This piece is the black front of a 24-port patch panel in a 19-inch rack. Sizes are in mm from the middle of its front; x runs right, seen from behind.

- Rack: EIA-310, 482.6 × 43.65; screws up to M6 at 465.1 × 31.75; under 450 wide behind the ears; neighbours 0.4 above and below.
- Jack noses: 14.5 × 16, flush, centred at height 0, rising 1.1 while swung in. Four groups 108 apart, each of six at 17.3.
- Behind it goes a nickel-plated plate, 444.5 × 40.15 × 1.5, its back 9 deep. End legs reach forward to 1.5 deep. Seven upper tabs, 9.5 wide and 66 apart, the middle one at x = 1.2, reach height 21.8.
- Hold that plate permanently, without play, and in electrical contact.
- Loads: 50 N rearward at any port; at x = ±217, 45 N rearward on the plate's upper edge and forward on its lower.
- Dry rooms; 30,000 a year.

The plate has to be gripped inside a painted part with only 0.4 mm free outside, so no raised screw heads fit. I make a channel of 1.5 mm DC01 steel in a progressive die and powder coat it.

The flanges are 11.5 mm deep, 2.5 mm past the plate's back. That gives metal for eight stakes, 4 mm wide and 1 mm high, ploughed up behind the plate: six below, and one above at each end where the 45 N pulls. Six half-sheared pegs in the lower flange stop the plate's front. The tabs enter slots of 13 × 2.1 mm, each with a notch for the tab's metal to be punched into. The two lower end stakes lie on lands masked from the powder and make the electrical contact.

The windows are 15 × 17.6 mm, set 0.6 mm high. With 0.08 mm of powder on each edge their top is at 9.32 mm, and the rising nose reaches 9.1 mm. The webs between them are 2.3 mm, about 1.5 thicknesses, which the die can pierce cleanly.

CAD program (FreeCAD, mm):

```python
"""Face panel. The face, staked against the frame's back."""

import FreeCAD as App
import Part
from FreeCAD import Vector

WIDTH, HEIGHT, FACE_T, FACE_R = 482.6, 43.65, 1.5, 1.5
EAR_R = 2.5
RACK_PITCH, RACK_SLOT = (465.1, 31.75), (10.5, 6.5)
BODY_W, FLANGE_D, FLANGE_CORNER = 444.5, 11.5, 2
RELIEF_W, RELIEF_D, RELIEF_R = 2.5, 3.8, 0.8
GROUPS, PORTS, GROUP_PITCH, PORT_PITCH = 4, 6, 108, 17.3
WINDOW_R = 0.3
NOSE_WINDOW, NOSE_Z = (15, 17.6), 0.6
FRAME_T = 1.5
FRAME_BACK = -9
FRAME_FRONT = FRAME_BACK + FRAME_T
FRAME_GAP = 0.25  # to each flange, for the powder coat and the scatter of the bends
TABS, TAB_PITCH = 7, 66
TAB_SLOT = (13, 2.1)
TAB_GAP = 0.2  # behind each tab, for the powder coat on the slot's wall and under the legs
TAB_SLOT_Y = FRAME_BACK - TAB_GAP + TAB_SLOT[1] / 2
NOTCH_W, NOTCH_D, NOTCH_R, NOTCH_X = 3.5, 1, 0.8, -1.5
STAKES, STAKE_W = 6, 4  # in the lower flange, from end to end; the upper has one at each end
FURROW_L, FURROW_D, STAKE_H, STAKE_TOP, STAKE_FLASH = 1.5, 0.6, 1, 0.6, 0.5
PEG_D, PEG_H = 2.5, 0.9  # half-sheared stops in the lower flange, one before each stake
ARM_T = 1.5
SPAN = 433

X, Z = Vector(1, 0, 0), Vector(0, 0, 1)


def row(count, pitch):
    return [(i - (count - 1) / 2) * pitch for i in range(count)]


GROUP_XS, TAB_XS = row(GROUPS, GROUP_PITCH), row(TABS, TAB_PITCH)
PORT_XS = [group + x for group in GROUP_XS for x in row(PORTS, PORT_PITCH)]
ARM_X = (SPAN + ARM_T) / 2
STAKE_XS = row(STAKES, 2 * ARM_X / (STAKES - 1))
PEG_Y = FRAME_FRONT + PEG_D / 2


def corners(width, height):
    return [(x, y) for x in row(2, width) for y in row(2, height)]


def edges_along(shape, axis):
    return [e for e in shape.Edges if abs(e.tangentAt(e.FirstParameter).dot(axis)) > 0.999]


def copies(shape, places):
    return Part.Compound([shape.translated(Vector(x, y, 0)) for x, y in places])


def rounded_blocks(places, width, height, radius, depth):
    """Blocks with rounded corners, one at each point, standing on the XY plane."""
    block = Part.makeBox(width, height, depth, Vector(-width / 2, -height / 2, 0))
    return copies(block.makeFillet(radius, edges_along(block, Z)), places)


def upright(shape):
    """Turn a shape drawn flat into the face: its y to z, its thickness backward."""
    return shape.rotated(Vector(0, 0, 0), X, 90)


def channel_block(depth, height, radius):
    """A block from the flanges' edges forward, its two front edges rounded."""
    block = Part.makeBox(BODY_W, depth, height, Vector(-BODY_W / 2, -FLANGE_D, -height / 2))
    front = [e for e in edges_along(block, X) if e.CenterOfMass.y > -FLANGE_D + depth / 2]
    return block.makeFillet(radius, front)


def make_face_blank():
    """A channel with rack ears, as it is coated: slots in the upper flange, pegs in the lower."""
    face = channel_block(FLANGE_D, HEIGHT, FACE_R + FACE_T)
    back = [e for e in edges_along(face, Z) if e.CenterOfMass.y < -FLANGE_D / 2]
    face = face.makeFillet(FLANGE_CORNER, back)
    face = face.cut(channel_block(FLANGE_D - FACE_T, HEIGHT - 2 * FACE_T, FACE_R))

    # ears
    gap_w, gap_h = BODY_W + RELIEF_W, 2 * (FACE_T + FACE_R)
    gap = Part.makeBox(gap_w, gap_h, FACE_T, Vector(-gap_w / 2, -gap_h / 2, 0))
    gaps = copies(gap, [(0, y) for y in row(2, HEIGHT)])
    reliefs = rounded_blocks(
        corners(BODY_W + RELIEF_W, HEIGHT), RELIEF_W, 2 * RELIEF_D, RELIEF_R, FACE_T
    )
    r = RACK_SLOT[1] / 2
    c = RACK_SLOT[0] / 2 - r
    outline = [
        Part.LineSegment(Vector(-c, -r, 0), Vector(c, -r, 0)),
        Part.Arc(Vector(c, -r, 0), Vector(c + r, 0, 0), Vector(c, r, 0)),
        Part.LineSegment(Vector(c, r, 0), Vector(-c, r, 0)),
        Part.Arc(Vector(-c, r, 0), Vector(-c - r, 0, 0), Vector(-c, -r, 0)),
    ]
    rack_slot = Part.Face(Part.Wire([g.toShape() for g in outline])).extrude(Vector(0, 0, FACE_T))
    rack_slots = copies(rack_slot, corners(*RACK_PITCH))
    ears = rounded_blocks([(0, 0)], WIDTH, HEIGHT, EAR_R, FACE_T).cut(gaps).cut(reliefs).cut(rack_slots)
    face = face.fuse(upright(ears))

    # windows
    windows = rounded_blocks([(x, NOSE_Z) for x in PORT_XS], *NOSE_WINDOW, WINDOW_R, FACE_T)
    face = face.cut(upright(windows))

    # slots
    flange = Vector(0, 0, HEIGHT / 2 - FACE_T)
    slots = [(x, TAB_SLOT_Y) for x in TAB_XS]
    notches = [(x + NOTCH_X, TAB_SLOT_Y + TAB_SLOT[1] / 2) for x in TAB_XS]
    face = face.cut(rounded_blocks(slots, *TAB_SLOT, WINDOW_R, FACE_T).translated(flange))
    face = face.cut(rounded_blocks(notches, NOTCH_W, 2 * NOTCH_D, NOTCH_R, FACE_T).translated(flange))

    # pegs, and their pits
    pit = Part.makeCylinder(PEG_D / 2, PEG_H, Vector(0, 0, -HEIGHT / 2))
    pits = copies(pit, [(x, PEG_Y) for x in STAKE_XS])
    return face.fuse(pits.translated(Vector(0, 0, FACE_T))).cut(pits)


def prism(profile, x, side):
    """A (y, z) profile, STAKE_W wide about x; side is 1 for the upper flange, -1 for the lower."""
    points = [Vector(x - STAKE_W / 2, py, side * pz) for py, pz in profile]
    return Part.Face(Part.makePolygon(points + points[:1])).extrude(Vector(STAKE_W, 0, 0))


z, toe = HEIGHT / 2 - FACE_T, FURROW_L - FLANGE_D
furrow = [(-FLANGE_D, z), (toe, z), (toe, z + FURROW_D), (-FLANGE_D, z + FURROW_D)]
stake = [(toe, z), (FRAME_BACK - STAKE_TOP, z - STAKE_H), (FRAME_BACK, z - STAKE_H), (FRAME_BACK, z - FRAME_GAP),
         (FRAME_BACK + STAKE_FLASH, z - FRAME_GAP), (FRAME_BACK + STAKE_FLASH, z)]
upper = [(x, 1) for x in (-ARM_X, ARM_X)]
lower = [(x, -1) for x in STAKE_XS]

face = make_face_blank()
for x, side in upper + lower:
    face = face.cut(prism(furrow, x, side))
    face = face.fuse(prism(stake, x, side))

result = face.removeSplitter()
Part.show(result)
```
